We need a shelf for the electronics of an indoor robot, 150 a year, standing on four posts with M5 threads at x ±92, y 5 and 215 mm (x from the middle, y back from the axle). It carries a 0.42 kg computer, 88 x 110 mm, on M3 screws at x -74 ±34, y 77 ±45; a converter, 84 x 52 mm, on M3 screws at x 70 ±35, y 48; and a lidar at x 0, y -14 whose 70 mm base stands on top while its 38 mm head hangs through, with four M3 screws on a 58 mm circle. Cables rise through a grommet for a 22 mm hole at x -41, y 200.

Everything here is a hole in a flat plate, so I cut it by laser from 3 mm 5052-H32 and anodise it. Nothing is bent. The units on it weigh under 1 kg.

The main plate is 272 x 244 mm, which holds computer and converter side by side. Its front edge lies at y -12, almost through the lidar's centre, so a round nose of 37 mm radius carries the front half of the lidar. Making the whole plate longer would put metal over the front for nothing.

The lidar's head passes a 40 mm hole, 1 mm clear all round. Its screws keep 6.3 mm of metal to the nose's edge and 7.3 mm to the hole. All corners have a 6 mm radius, also the inner ones where the nose joins, so that no crack starts there.

CAD program (FreeCAD, mm):

```python
"""Lower deck. Its round nose carries the navigation lidar, head down."""

import math
import FreeCAD as App
import Part
from FreeCAD import Vector

CLEAR = {2.5: 2.9, 3: 3.4, 4: 4.5, 5: 5.5, 6: 6.6}


def circle_of(d, count, start=45):
    return [Vector(d / 2 * math.cos(a), d / 2 * math.sin(a), 0) for a in (math.radians(start + k * 360 / count) for k in range(count))]


def corners(dx, dy, centre=(0, 0)):
    return [Vector(centre[0] + i * dx / 2, centre[1] + j * dy / 2, 0) for i, j in ((1, 1), (-1, 1), (-1, -1), (1, -1))]


def pair(dx, dy, centre=(0, 0)):
    return [Vector(centre[0] + s * dx / 2, centre[1] + s * dy / 2, 0) for s in (1, -1)]


def plan(place, holes):
    """Where the holes of a placed piece lie, seen from above."""
    return [place + p for p in holes]


PLATE = 3
RISER_AT = Vector(-41, 200, 0)
GROMMET_HOLE = 22
PAN_Y = 110
DECK_W, DECK_L, DECK_CORNER = 272, 244, 6
POST_THREAD = 5
POSTS = corners(184, 210, (0, PAN_Y))
LIDAR_Y = -14
LIDAR_HEAD_D = 38
DECK_NOSE_R = 37
LIDAR_TAPS = circle_of(58, 4)
COMPUTER_AT = (-74, 77)
COMPUTER_TAPS = corners(68, 90)
CONVERTER_AT = (70, 48)
CONVERTER_TAPS = pair(70, 0)
LIDAR_PLACE, COMPUTER_PLACE, CONVERTER_PLACE = Vector(0, LIDAR_Y, 0), Vector(*COMPUTER_AT, 0), Vector(*CONVERTER_AT, 0)

screws = plan(LIDAR_PLACE, LIDAR_TAPS) + plan(COMPUTER_PLACE, COMPUTER_TAPS) + plan(CONVERTER_PLACE, CONVERTER_TAPS)

# The nose meets the front edge at x = +-nose_x
front, back = PAN_Y - DECK_L / 2, PAN_Y + DECK_L / 2
nose_x = math.sqrt(DECK_NOSE_R**2 - (front - LIDAR_Y)**2)
points = [
    Vector(nose_x, front, 0),
    Vector(DECK_W / 2, front, 0),
    Vector(DECK_W / 2, back, 0),
    Vector(-DECK_W / 2, back, 0),
    Vector(-DECK_W / 2, front, 0),
    Vector(-nose_x, front, 0),
]
nose = Part.Arc(points[-1], Vector(0, LIDAR_Y - DECK_NOSE_R, 0), points[0]).toShape()
outline = Part.Wire(Part.makePolygon(points).Edges + [nose])
deck = Part.Face(outline).extrude(Vector(0, 0, PLATE))

# All upright edges: the four corners and both sides of the nose
upright = [e for e in deck.Edges if abs(e.CenterOfMass.z - PLATE / 2) < 0.001]
deck = deck.makeFillet(DECK_CORNER, upright)

holes = []
for d, places in ((CLEAR[POST_THREAD], POSTS), (CLEAR[3], screws), (GROMMET_HOLE, [RISER_AT]), (LIDAR_HEAD_D + 2, [LIDAR_PLACE])):
    holes += [Part.makeCylinder(d / 2, PLATE, p) for p in places]

result = deck.cut(holes)
Part.show(result)
```
